Forty a year of a bearing support for the free end of a motor's pulley shaft.

A post stands beside the shaft, toward the robot's shoulder. Its flat end is the height datum. It covers 9.5 to 22 mm from the shaft's axis, is 9 mm wide, and has M3 threads at 12.5 and 19 mm. The bearing, 15 mm outside and 4 mm wide, sits from 0 to 4 mm above the datum. A screw head 5.7 mm across turns with the shaft, from 4 to 5.7 mm.

The motor alone must locate the shaft endwise, so the bearing's outer ring needs freedom both ways. Shaft and bearing shift 1 mm either way along the post's line when the belt is tensioned, and your piece must follow and then lock. The belt pulls up to 149 N toward the post.

A large pulley turns 0.5 mm below the datum, so nothing may project downward.

The seat must stand square to the face that lies on the post, so both are milled in one set-up from 6061-T6 plate.

The piece is a cap with a tail, all 5.5 mm thick and flat underneath, which keeps it off the pulley. The cap is 18 mm across, with 1.5 mm of wall round a 15 mm H7 seat. The seat is 4.5 mm deep, so the outer ring can float 0.5 mm before it meets the 1 mm lid. An 8 mm hole in the lid clears the turning screw head.

The tail is 9 mm wide. Two slots, 3.4 mm wide, give the screws 1 mm each way. At a slot 5.6 × 5.5 mm of metal remains, so 149 N is about 5 MPa. Friction does the locking: two screws at an estimated 1,500 N each and a friction of 0.15 hold 450 N.

CAD program (CadQuery, mm):

```python
"""Outboard support. Origin on the motor's axis, in the face that lies on the post. A cap with an H7 seat, whose slotted tail follows the motor"""

import cadquery as cq

CLEAR_M3 = 3.4
LEAD_IN = 0.3
MOTOR_SHAFT = 8
TENSION = 1
OUTBOARD_D = 15
OUTBOARD_W = 4
OUTBOARD_ROOM = 0.5
SUPPORT_D, SUPPORT_LID, SUPPORT_BLEND = 18, 1, 3.2
SUPPORT_T = OUTBOARD_W + OUTBOARD_ROOM + SUPPORT_LID
POST_W = 9
SUPPORT_SCREWS = [(12.5, 0), (19, 0)]


def neck(radius, width, length, blend, height):
    """A barrel with a round-ended neck that runs out along +x."""
    tail = (
        cq.Workplane("XY")
        .moveTo(0, -width / 2)
        .lineTo(length, -width / 2)
        .threePointArc((length + width / 2, 0), (length, width / 2))
        .lineTo(0, width / 2)
        .close()
        .extrude(height)
    )
    return (
        cq.Workplane("XY")
        .circle(radius)
        .extrude(height)
        .union(tail)
        .edges("|Z")
        .edges("<X")
        .fillet(blend)
    )


slots = (
    cq.Workplane("XY")
    .pushPoints(SUPPORT_SCREWS)
    .slot2D(2 * TENSION + CLEAR_M3, CLEAR_M3)
    .extrude(SUPPORT_T)
)
seat = cq.Workplane("XY").circle(OUTBOARD_D / 2).extrude(SUPPORT_T - SUPPORT_LID)
bore = cq.Workplane("XY").circle(MOTOR_SHAFT / 2).extrude(SUPPORT_T)

support = (
    neck(SUPPORT_D / 2, POST_W, SUPPORT_SCREWS[-1][0], SUPPORT_BLEND, SUPPORT_T)
    .cut(slots)
    .cut(seat)
    .cut(bore)
    .faces("<Z")
    .edges("%CIRCLE")
    .filter(lambda e: abs(e.radius() - OUTBOARD_D / 2) < 1e-4)
    .chamfer(LEAD_IN)
)

result = support
```
